- Shuts the air-bleed passage of a brake cylinder, and opens it within one turn.
- Datum: where its axis meets the body's mounting face, tilted 22° from square to it. Depths run along the axis into the body, heights out of it.
- Body: iron, M8 × 1 with full thread to 11.5 mm depth. A 7 mm hole runs to 15 mm, with a 118° bottom that leads to a 3 mm drilling, its edge at 16.2 mm. Recess at the mouth: 11.5 mm across, 1.8 mm deep.
- Spanner: 10 mm, up to 8 N·m, outside a 2.5 mm plate that is cut away round the screw.
- Hose: 6 mm bore, pushed on by hand.
- Rubber cap: rests on the spanner faces' top end and grips with a 6.5 mm lip that ends 2.5 mm above it; 6.5 mm deep inside.
- 10 MPa, proof 20 MPa; glycol fluid, salt.
- 50,000 a year.

Metal has to seal on metal here. A 90° cone is sharper than the 118° seat, so it closes on the edge of the 3 mm drilling and not over a broad face.

The screw is turned from 10 mm hexagon bar of C45 and zinc plated. Its thread runs from 3 to 10.5 mm deep, one pitch short of the end of the body's full thread. Behind the cone a 6.2 mm pilot leaves a ring of space, from which a 1.5 mm cross hole leads to a 3.2 mm axial hole. That hole is 31.4 mm deep, just under ten diameters, so an ordinary drill can do it. Half a turn lifts the cone 0.5 mm.

At 8 N·m the thread's run-out, 6.6 mm outside and 3.2 mm inside, sees 150 MPa in torsion.

The hexagon is 10 mm tall, which gives the spanner grip clear of the plate. Above it, a 7.5 mm barb over a 6.6 mm neck holds both hose and cap.

The part in FreeCAD (millimetres):

```python
"""Bleed screw."""

import FreeCAD as App
import Part
from FreeCAD import Vector
from math import cos, radians, sin, tan

TAP_LEAD, TAP_ROOM = 2, 1.5  # past the full thread: the lead of a short-lead tap (form E), then room for chips
BLEED_D = 8
PORT_PITCH = 1
DRILL_POINT = 118  # also the seat of the bleed screw
BLEED_THREAD = 11.5  # full thread, from the body's mounting face
BLEED_HOLE_D = 3
HEX_AF, HEX_FROM, HEX_TO, HEX_CHAMFER = 10, 2.5, 12.5, 30
RING_D, RING_FROM, RING_TO, UNDERCUT_D = 10, -1.5, -0.3, 8.4
THREAD_FROM, THREAD_TO, THREAD_LEAD, RUNOUT_D = -10.5, -3, 0.6, 6.6  # ends a pitch short of the port's full thread
TIP_D, TIP_ANGLE, PILOT_D = 2, 90, 6.2  # the cone is sharper than its seat, and seals on the edge of the drilling
CROSS_D, CROSS_Z, VENT_D, VENT_Z = 1.5, -12.6, 3.2, -12.4
NIPPLE_L, NIPPLE_NECK_D, NIPPLE_NECK_L, BARB_D, BARB_L, NIPPLE_TIP_D = 6.5, 6.6, 2.5, 7.5, 1, 5.5  # for a bleed hose


def cone(d, angle=DRILL_POINT):
    """Height of a cone of that diameter and included angle."""
    return d / 2 / tan(radians(angle / 2))


BLEED_CORE_D = BLEED_D - PORT_PITCH
BLEED_TAPPED = BLEED_THREAD + TAP_LEAD
BLEED_DRILLED = BLEED_TAPPED + TAP_ROOM
SEAT_EDGE = -BLEED_DRILLED - cone(BLEED_CORE_D - BLEED_HOLE_D)
SCREW_TIP, SCREW_TOP = SEAT_EDGE - cone(BLEED_HOLE_D - TIP_D, TIP_ANGLE), HEX_TO + NIPPLE_L
HEX_CORNER_D = HEX_AF / cos(radians(30))


def turned(*corners):
    """Solid turned about Z from the corners (diameter, z) of its half section."""
    points = [Vector(d / 2, 0, z) for d, z in corners]
    face = Part.Face(Part.makePolygon(points + points[:1]))
    return face.revolve(Vector(0, 0, 0), Vector(0, 0, 1), 360)


def drill(d, depth):
    """Blind hole down from the origin that ends in the drill's point."""
    hole = turned((0, 0), (d, 0), (d, -depth), (0, -depth - cone(d)))
    return hole.rotated(Vector(0, 0, 0), Vector(0, 0, 1), 90)  # seam at +Y, clear of the edges where drillings meet


barb_z, lead_z, bevel = HEX_TO + NIPPLE_NECK_L, THREAD_FROM - THREAD_LEAD, tan(radians(HEX_CHAMFER))

hex_points = [
    Vector(HEX_CORNER_D / 2 * cos(radians(a)), HEX_CORNER_D / 2 * sin(radians(a)), HEX_FROM)
    for a in range(0, 360, 60)
]
hexagon = Part.Face(Part.makePolygon(hex_points + hex_points[:1])).extrude(Vector(0, 0, HEX_TO - HEX_FROM))
hexagon = hexagon.common(
    turned((0, HEX_FROM), (HEX_AF, HEX_FROM), (HEX_AF + 2, HEX_FROM + bevel), (HEX_AF + 2, HEX_TO - bevel),
           (HEX_AF, HEX_TO), (0, HEX_TO))
)
shank = turned(
    (0, SCREW_TIP), (TIP_D, SCREW_TIP), (PILOT_D, SCREW_TIP + cone(PILOT_D - TIP_D, TIP_ANGLE)), (PILOT_D, lead_z),  # cone and pilot
    (BLEED_D - 2 * THREAD_LEAD, lead_z), (BLEED_D, THREAD_FROM), (BLEED_D, THREAD_TO), (RUNOUT_D, THREAD_TO),
    (RUNOUT_D, RING_FROM), (RING_D, RING_FROM), (RING_D, RING_TO), (UNDERCUT_D, RING_TO),
    (UNDERCUT_D, HEX_FROM), (0, HEX_FROM),
)
nipple = turned(
    (0, HEX_TO), (NIPPLE_NECK_D, HEX_TO), (NIPPLE_NECK_D, barb_z), (BARB_D, barb_z),
    (BARB_D, barb_z + BARB_L), (NIPPLE_TIP_D, SCREW_TOP), (0, SCREW_TOP),
)
vent = drill(VENT_D, SCREW_TOP - VENT_Z).translated(Vector(0, 0, SCREW_TOP))
cross = drill(CROSS_D, PILOT_D).rotated(Vector(0, 0, 0), Vector(1, 0, 0), 90).translated(Vector(0, -PILOT_D, CROSS_Z))

result = hexagon.fuse(shank).fuse(nipple).removeSplitter().cut(vent).cut(cross).removeSplitter()
Part.show(result)
```
